This part separates the two chambers of an immersed chiller pump and steadies the lower end of its shaft. Datum is the shaft's axis and the part's underside. Below lies a pressure chamber at 0.3 bar, above it a round suction chamber, 54 mm across, at -0.2 bar. Both casings have flanges of 76 x 82 mm, centred at (0, 5), and hang from three M4 threads at (±30, -30) and (0, 38). The lower casing has 2.8 mm pegs at (±31, 30), 1.8 mm long. Liquid must rise at (-18, 36) into a pipe of 10 mm bore. A stainless sleeve, 11.9 mm across, turns at 3,200 rpm up to 13 mm height with about 5 N of side thrust; above it turns a wheel with an 11.8 mm hub and vanes that start 9 mm from the axis. The bath is water, ethanol or a mix of the two, from -20 to 80 °C. We make 2,000 pumps a year.

Plate and bearing become one PEEK moulding, since PEEK runs well against wet steel. The hub's bore is moulded small and then opened to 12 mm, which gives 0.1 mm of play on the sleeve. Over 5 mm of contact, 5 N is 0.08 MPa at 2 m/s, a light duty as long as there is liquid.

The hub is 5 mm high and 15 mm across at its top, so it ends 8 mm below the upper wheel. The plate is 2 mm thick. With 0.5 bar across 54 mm, a plain disc sees about 11 MPa and the edge of a bore about twice that, well below PEEK's strength.

The screw holes are 5 mm for M4. That half millimetre of float lets the bearing centre the casing on the shaft before the screws are tightened. Two 3 mm holes take the pegs, and a 10 mm hole matches the pipe's bore. Everything is open along one pull, with a slight taper on the hub.

The model, in FreeCAD:

```python
"""Divider. Its hub is the shaft's lower guide bearing, wetted by the bath."""

import FreeCAD as App
import Part
from FreeCAD import Vector

OUTLET_X = -18
PUMP_WALL = 2
SHAFT_D = 12
CASING, COLUMNS, PIPE_Y, PIPE_D = (76, 82, 6), [(-30, -30), (30, -30), (0, 38)], 36, 12
CASING_HOLE, PEGS, PEG_D, GUIDE_D, GUIDE_H = 5, [(-31, 30), (31, 30)], 3, 15, 5


def pierce(shape, plane, points, d, depth):
    """Holes from the plane inward."""
    drills = [Part.makeCylinder(d / 2, depth, Vector(x, y, plane), Vector(0, 0, -1)) for x, y in points]
    return shape.cut(drills)


def casing_flange():
    """Its wide holes let the guide bearing centre the casing on the shaft before the screws are tightened."""
    width, length, radius = CASING
    flange = Part.makeBox(width, length, PUMP_WALL, Vector(-width / 2, 5 - length / 2, 0))
    corners = [e for e in flange.Edges if e.BoundBox.ZLength > PUMP_WALL / 2]
    flange = flange.makeFillet(radius, corners)
    return pierce(flange, PUMP_WALL, COLUMNS, CASING_HOLE, PUMP_WALL)


bore = SHAFT_D

divider = casing_flange()
divider = divider.fuse(Part.makeCone(GUIDE_D / 2 + 0.3, GUIDE_D / 2, GUIDE_H)).removeSplitter()
divider = pierce(divider, GUIDE_H, [(0, 0)], bore, GUIDE_H)
divider = pierce(divider, PUMP_WALL, [(OUTLET_X, PIPE_Y)], PIPE_D - 2, PUMP_WALL)
divider = pierce(divider, PUMP_WALL, PEGS, PEG_D, PUMP_WALL)

result = divider
Part.show(result)
```
